Job: seal the joint between a gripper's arm and its end cap against coolant, with up to 0.5 bar of purge air inside.

The cap has a recess for you, 0.8 mm deep, and its rim then seats metal to metal on the arm. Heights are from the wrist face, widths from the arm's middle. The recess is 33.6 mm wide and runs from 22.8 up to 46.4, where it is open; its lower corners are R2.6. A pocket 21.6 wide, from 27.2 upward, must stay free. Two M3 screws pass at ±13.5, height 28.5, and two Ø2.5 dowels at ±14, height 37.

At 46.4 a flat rubber gasket lies across the top of the joint, and the two have to seal where they meet. We need 3,600 a year.

Since the cap's rim seats hard, the thickness alone sets the squeeze. Sheet of 1 mm in a 0.8 mm recess is pressed by 20 %. Nitrile stands oil and coolant.

Rubber doesn't shrink when squeezed, it moves sideways, so the outline stays 0.3 mm clear of the recess all round. The shape is a U about the free pocket. Its two ends stand 0.2 mm above the arm's top and press into the flat gasket there, which closes the corner where three parts meet.

The legs are 5.7 mm wide. Beside the 3.4 mm screw holes that leaves webs of 1.0 and 1.3 mm, too narrow for a steel-rule die, so the gasket is laser-cut. The dowel holes are 2.5 mm, so the dowels hold it in place while the cap goes on.

The part in build123d (millimetres):

```python
"""Cap gasket."""

from build123d import *

CLEARANCE = {2.5: 3.4, 3: 3.4, 4: 4.5, 5: 5.5, 8: 8.4}
ARM_BOTTOM = 22
HOUSING_TOP = 46.4
CAP_W = 35.2
CAP_GASKET_T = 1
CAP_RIM = 0.8
CAP_RECESS_R = 2.6
GASKET_ROOM = 0.3
GASKET_PROUD = 0.2  # the cap gasket's ends press into the plate gasket
DOWEL_D = 2.5
DOWEL_Y = 14
DOWEL_Z = 37
CAP_POCKET_W = 21.6
CAP_POCKET_FLOOR = 27.2
CAP_SCREW_Y = 13.5
CAP_SCREW_Z = 28.5
CAP_THREAD = 3


def cap_recess(top, inset=0):
    """The gasket's recess in a cap's inner face, up to `top`; Y is the height."""
    rim = CAP_RIM + inset
    with BuildSketch() as outline:
        with Locations((0, top)):
            Rectangle(CAP_W - 2 * rim, top - ARM_BOTTOM - rim, align=(Align.CENTER, Align.MAX))
        fillet(outline.vertices().group_by(Axis.Y)[0], CAP_RECESS_R - inset)
    return outline.sketch


top = HOUSING_TOP + GASKET_PROUD
outline = cap_recess(top, GASKET_ROOM)
with BuildPart() as gasket:
    with BuildSketch():
        add(outline)
        with Locations((0, top)):
            Rectangle(CAP_POCKET_W, 2 * (top - CAP_POCKET_FLOOR), mode=Mode.SUBTRACT)
        with Locations((-CAP_SCREW_Y, CAP_SCREW_Z), (CAP_SCREW_Y, CAP_SCREW_Z)):
            Circle(CLEARANCE[CAP_THREAD] / 2, mode=Mode.SUBTRACT)
        with Locations((-DOWEL_Y, DOWEL_Z), (DOWEL_Y, DOWEL_Z)):
            Circle(DOWEL_D / 2, mode=Mode.SUBTRACT)
    extrude(amount=CAP_GASKET_T)

result = gasket.part
```
